Wash baskets are lifted by a knob on top, which a robot's fork slides under from the side. The fork is 25 mm thick with a 24 mm slot, and in its top is a round pocket, 50 mm across and 9 mm deep, in which the knob must centre itself and stay while the basket travels. Above the fork there is room 80 mm wide and 45 mm high, and the knob passes through it 15 mm higher than it rides. The knob sits on an upright M8 stud that ends 16 mm above a lock nut. A full basket weighs 8 kg. The knob meets steam and splashes of 50 °C detergent, then 60 °C air, and is handled by operators. Four to a machine, 160 a year.

A cone centres itself in a round pocket, so the knob's underside is one. It widens from 20 to 74 mm over 14 mm of height, a slope of 27 degrees, steep enough to slide home on a smooth edge. It rests on the pocket's 50 mm edge and dips 7.8 mm into its 9 mm, so it never touches the bottom. To slide out it would have to rise by about 7 mm.

The 74 mm rim leaves 3 mm on each side in the fork's 80 mm. A 16 mm boss under the cone meets the lock nut and passes the 24 mm slot.

Acetal slides well on metal, stands warm detergent and is kind to hands. The M8 thread is 18 mm deep for the 16 mm stud, and the top stays closed, so water can't stand in it. One chucking turns, taps and parts it off.

The model, in CadQuery:

```python
"""Knob, upright as it sits; z = 0 is the underside of its basket, 304 mm below the top of the lock nut."""

import cadquery as cq

KNOB_Z, KNOB_D, KNOB_RIM, KNOB_H, KNOB_NECK = 328, 74, 7, 21, 20
KNOB_BOSS, KNOB_THREAD = (16, 3), 16
KNOB_FOOT = KNOB_Z - KNOB_H - KNOB_BOSS[1]
PITCH = {3: 0.5, 4: 0.7, 5: 0.8, 6: 1, 8: 1.25, 10: 1.5, 12: 1.75}


def rod(d, z0, z1):
    return cq.Workplane("XY", origin=(0, 0, z0)).circle(d / 2).extrude(z1 - z0)


STEM_TOP = KNOB_FOOT + KNOB_THREAD

neck = KNOB_Z - KNOB_H
knob = (
    cq.Workplane("XZ")
    .polyline([
        (0, KNOB_FOOT),
        (KNOB_BOSS[0] / 2, KNOB_FOOT),
        (KNOB_BOSS[0] / 2, neck),
        (KNOB_NECK / 2, neck),
        (KNOB_D / 2, KNOB_Z - KNOB_RIM),
        (KNOB_D / 2, KNOB_Z - 2),
        (KNOB_D / 2 - 2, KNOB_Z),
        (0, KNOB_Z),
    ])
    .close()
    .revolve(360, (0, 0, 0), (0, 1, 0))
    .cut(rod(8, KNOB_FOOT, STEM_TOP + 2))
    .cut(rod(8 - PITCH[8], KNOB_FOOT, STEM_TOP + 4.5))
)

result = knob
```
